It hangs a laser head under a plate and must return it to the same place after each removal.

Datum: beam axis and plate underside; x outward, z up, in mm.
- Head, 130 g: x −49.5 to 10.5, y ±10, z −9 to −69. M4 threads in its y 10 face at (x −44.5, z −14) and (5.5, −64). Its 8 mm cable boot leaves the outer end at z −15.
- Plate: 4.03 hole at (8.5, −7); 3.03 slot, 0.5 longer along x, at (−42.5, −7); M4 screw at (−17, −7), reaching 6.5 below the plate.
- It must not go on turned round.
- A wall stands 19 from the beam axis, its normal 30° from outward towards −y.
- In another position a block lies at y 15, beside everything outward of x −17.5.
- Clean room; 40 a year.

One milled block of 6061-T6, dyed gold, surrounds the head on three sides: a flange under the plate, a 4.5 mm web behind the head, and a 5.5 mm stop wall at its outer end. The wall ends at z −20, so the cable boot passes above it.

Two pressed pins locate the flange. The 4 mm pin stands 7 mm proud and enters first; the 3 mm pin stands 5 mm. Turned round, the 4 mm pin meets the 3.03 mm slot and holds its end of the flange 7 mm off. That alone isn't enough: the 3 mm pin drops into the 4.03 mm hole and the flange tilts onto its far edge, 58 mm from the 4 mm pin and 32.5 mm from the screw. The gap at the screw is then 7 × 32.5 / 58 = 3.9 mm, within its 6.5 mm reach, so with a thread that began at the flange's face the part could be screwed on turned round and askew. The top 3.5 mm of the flange's M4 hole is therefore opened to 4.5 mm: the thread starts 7.4 mm off, 0.9 mm out of reach, of which a pin 0.5 mm short and a screw 0.3 mm long would take up 0.6 mm. The right way round the screw holds in 3 mm of thread, a little over four turns. The flange is 8.5 mm thick, to seat the pins 7 mm deep.

The web ends at y 14.5, half a millimetre from the block. The outer head screw is therefore a low one, sunk 3 mm. Without its bevel, the flange's outer corner would foul the wall by 0.3 mm. A 42 mm window lightens the web.

The part in build123d (millimetres):

```python
"""Gold support."""

from build123d import *

CLEAR = {2: 2.4, 3: 3.4, 4: 4.5}
CBORE = {2: 4.4, 3: 6, 4: 8}
PRESS = 0.01
REAM_STOCK = 0.2
HEAD_L = 60
HEAD_T = 20
HEAD_DROP = 9
HEAD_END = 10.5
HEAD_X, HEAD_Z, HEAD_FACE = HEAD_END - HEAD_L / 2, -HEAD_DROP - HEAD_L / 2, -HEAD_DROP - HEAD_L
HEAD_HOLE_PITCH = 50
HEAD_SCREWS = [(HEAD_X + s * HEAD_HOLE_PITCH / 2, HEAD_Z - s * HEAD_HOLE_PITCH / 2) for s in (-1, 1)]
WEB_T, FLANGE_T, FLANGE_Y = 4.5, 8.5, -11
STOP_T, STOP_Y, STOP_H = 5.5, -3, 49  # the wall that the head's end lies against
SUPPORT_WINDOW, SUPPORT_WINDOW_R = 42, 5.5
HEAD_CBORE_DEPTH = 3  # the outer screw is sunk, so that it passes the corner block
PIN_X, PIN_Y, PIN_PITCH = -42.5, -7, 51
INNER_PIN_D = 3
OUTER_PIN_D = 4
PIN_DEPTH = 7
THREAD_SUNK = 3.5  # the M4 thread starts so deep that the screw can't reach it when the support is turned round
SUPPORT_PINS = {INNER_PIN_D: (PIN_X, PIN_Y), OUTER_PIN_D: (PIN_X + PIN_PITCH, PIN_Y)}
KEY = {"gold": 25.5, "blue": 19, "red": 30.5}  # inner pin to screw: a support only fits its own stations
UP = (0, 0, 1)
BACK = (0, 1, 0)


def facing(points, way):
    return [Location(Plane(p, z_dir=way)) for p in points]


def blind_holes(points, way, d, depth, drill_d, drill_depth):
    """Tapped or reamed holes in the face that looks toward way, with the drilled hole beyond."""
    with Locations(*facing(points, way)):
        Hole(d / 2, depth)
        Hole(drill_d / 2, drill_depth)


def support_window():
    with BuildSketch(Plane.XZ) as sketch:
        with Locations((HEAD_X, HEAD_Z)):
            RectangleRounded(SUPPORT_WINDOW, SUPPORT_WINDOW, SUPPORT_WINDOW_R)
    return sketch.sketch


WEB_HOLES = facing([(x, HEAD_T / 2 + WEB_T, z) for x, z in HEAD_SCREWS], BACK)
colour = "gold"

inner, seat = HEAD_END - HEAD_L, HEAD_T / 2
with BuildPart() as support:
    with Locations((inner, seat, HEAD_FACE)):  # web
        Box(HEAD_L + STOP_T, WEB_T, -HEAD_FACE, align=Align.MIN)
    with Locations((inner, FLANGE_Y, -FLANGE_T)):  # flange
        Box(HEAD_L + STOP_T, seat - FLANGE_Y, FLANGE_T, align=Align.MIN)
    with Locations((HEAD_END, STOP_Y, HEAD_FACE)):  # stop wall; the cable passes above it
        Box(STOP_T, seat - STOP_Y, STOP_H, align=Align.MIN)
    with BuildSketch():  # bevels on the outer corners; the flange's clears the wall beside it
        with Locations((HEAD_END + STOP_T, FLANGE_Y), (HEAD_END + STOP_T, seat + WEB_T)):
            RegularPolygon(STOP_T, 4)
    extrude(amount=HEAD_FACE, mode=Mode.SUBTRACT)
    extrude(support_window(), HEAD_T, dir=BACK, mode=Mode.SUBTRACT)
    with Locations(WEB_HOLES[0]):
        Hole(CLEAR[4] / 2)
    with Locations(WEB_HOLES[1]):
        CounterBoreHole(CLEAR[4] / 2, CBORE[4] / 2, HEAD_CBORE_DEPTH)
    for d, at in SUPPORT_PINS.items():
        blind_holes([at], UP, d - PRESS, PIN_DEPTH, d - REAM_STOCK, FLANGE_T)
    with Locations((PIN_X + KEY[colour], PIN_Y)):
        Hole(4 / 2, FLANGE_T)
        Hole(CLEAR[4] / 2, THREAD_SUNK)

result = support.part
```
